In a robot's breathing pump, a crossbar below pushes each of two pistons through a rod, and you are to design that rod; two a year. Heights are from the top of the pump's lower plate: the rod stands on the crossbar's socket floor at -147 mm and ends against the piston's socket at +88 mm. Between them it slides 100 mm at 50 mm/s in a dry acetal bush of 22 mm outside diameter; the bush and both sockets will be bored to suit the rod. An M6 x 25 screw holds it from below, through 14.5 mm of crossbar, and an M6 x 20 from above, through 8 mm of piston. It carries 120 N steadily and 250 N at peak, both ways. The drive has only about 25 N to spare, and moving weight comes off that.

Strength doesn't set the size: 250 N on a 15.875 mm bar is 1.5 MPa even at the tapped ends. The diameter is a stock one, 5/8 inch, and it leaves the bush a 3 mm wall.

Weight sets the material. A rod of 6061-T6, 235 mm long, weighs 123 g; in steel it would weigh 359 g, and the pair's extra weight would take nearly 5 N of the 25 N that the drive has spare.

Drawn bar is smooth and round enough to run in acetal, but bare 6061 is too soft to slide there dry: it scores, and then wears the bush. So once the rod is cut and tapped, its outside is hard anodised 0.025 mm thick, with the threads plugged. Half of that thickness grows outward, which brings the 15.875 mm bar to 15.9 mm; the bush and sockets are bored to suit that. The rod is sawn a little long and faced square at both ends to 235 mm, because an end half a degree out of square would lean the other end over by 2 mm and bind the rod in its bush. Each end is tapped M6 on the axis. The screws bite 10.5 mm at the crossbar and 12 mm at the piston, and pull the end faces against the sockets, so the rod is held in both directions.

The part in build123d (millimetres):

```python
"""Piston rod."""

from typing import NamedTuple
from build123d import *

LOBE_X = 83
PISTON_Z = 75
PISTON_HUB_H = 21
PISTON_SOCKET = 13
ROD_D = 15.9  # 5/8 inch bar, hard anodised 0.025 mm thick, half of it outward; threads plugged
ROD_BOTTOM = -147
CROSSBAR_Z = (-168, -156)
PITCH = {1.6: 0.35, 2: 0.4, 2.5: 0.45, 3: 0.5, 4: 0.7, 5: 0.8, 6: 1, 8: 1.25}
X, Y, Z = Vector(1, 0, 0), Vector(0, 1, 0), Vector(0, 0, 1)
ADD = Mode.ADD
CUT = Mode.SUBTRACT
UNDER = (Align.CENTER, Align.CENTER, Align.MAX)


def facing(point, way, across=None):
    """The place whose z points along way."""
    return Plane(origin=point, z_dir=way, x_dir=across or (Y if abs(Vector(way).X) > 0.9 else X if abs(Vector(way).X) < 1e-6 else Z)).location


class Screws(NamedTuple):
    """A set of like screws. Each seat is the point under the head and the way that the head faces."""

    d: float
    length: float
    seats: tuple
    kind: str = "Screw"

    def moved(self, place):
        return self._replace(seats=tuple(((place * Pos(p)).position, (place * Pos(w)).position - place.position) for p, w in self.seats))

    def on(self, side):
        """The same set on the right (1) or, mirrored, on the left (-1)."""
        return self._replace(seats=tuple((Vector(side * p.X, p.Y, p.Z), Vector(side * w.X, w.Y, w.Z)) for p, w in self.seats))

    def paired(self):
        return self._replace(seats=self.on(-1).seats + self.seats)

    def places(self):
        return [facing(p, w) for p, w in self.seats]

    def name(self):
        return f"{self.kind} {'' if self.kind == 'Tapping screw' else 'M'}{self.d:g}x{self.length:g}"


def screws(d, length, way, level, spots, kind="Screw"):
    """Screws whose heads face along an axis and bear at that level; spots give the other two coordinates."""
    axis = [abs(c) for c in way].index(1)
    return Screws(d, length, tuple((Vector(*spot[:axis], level, *spot[axis:]), way) for spot in spots), kind)


ROD_SCREWS = screws(6, 25, -Z, CROSSBAR_Z[0] + 6.5, [(LOBE_X, 0)])
PISTON_SCREWS = screws(6, 20, Z, PISTON_Z + PISTON_HUB_H, [(LOBE_X, 0)])


def disc(centre, d):
    with BuildSketch() as sketch:
        with Locations(centre):
            Circle(d / 2)
    return sketch.sketch


def slab(sketch, axis, span, mode=ADD):
    """Extrudes a sketch, drawn in the other two coordinates, over a span of that axis."""
    plane = Plane.YZ.offset(span[0]) if axis == X else Plane.XZ.offset(-span[0]) if axis == Y else Plane.XY.offset(span[0])
    extrude(plane * sketch, span[1] - span[0], dir=axis, mode=mode)


def tapped(fixing, through=0):
    """Threads to two pitches past the tips and their tap drills, or further by through; pilot holes for tapping screws."""
    with Locations(*fixing.places()):
        if fixing.kind == "Tapping screw":
            Cylinder(0.4 * fixing.d, fixing.length + 1, align=UNDER, mode=CUT)
            return
        pitch = PITCH[fixing.d]
        Cylinder(fixing.d / 2, fixing.length + (through or 2 * pitch), align=UNDER, mode=CUT)
        if not through:
            Cylinder(round(fixing.d - pitch, 2 if fixing.d < 3 else 1) / 2, fixing.length + 4 * pitch, align=UNDER, mode=CUT)


def make_rod(d, span, *fixings):
    """Bar stock along z, tapped for screws on its axis."""
    with BuildPart() as rod:
        slab(disc((0, 0), d), Z, span)
        for fixing in fixings:
            (p, way), *_ = fixing.seats
            tapped(screws(fixing.d, fixing.length, way, p.Z, [(0, 0)]))
    return rod.part


result = make_rod(ROD_D, (ROD_BOTTOM, PISTON_Z + PISTON_SOCKET), ROD_SCREWS, PISTON_SCREWS)
```
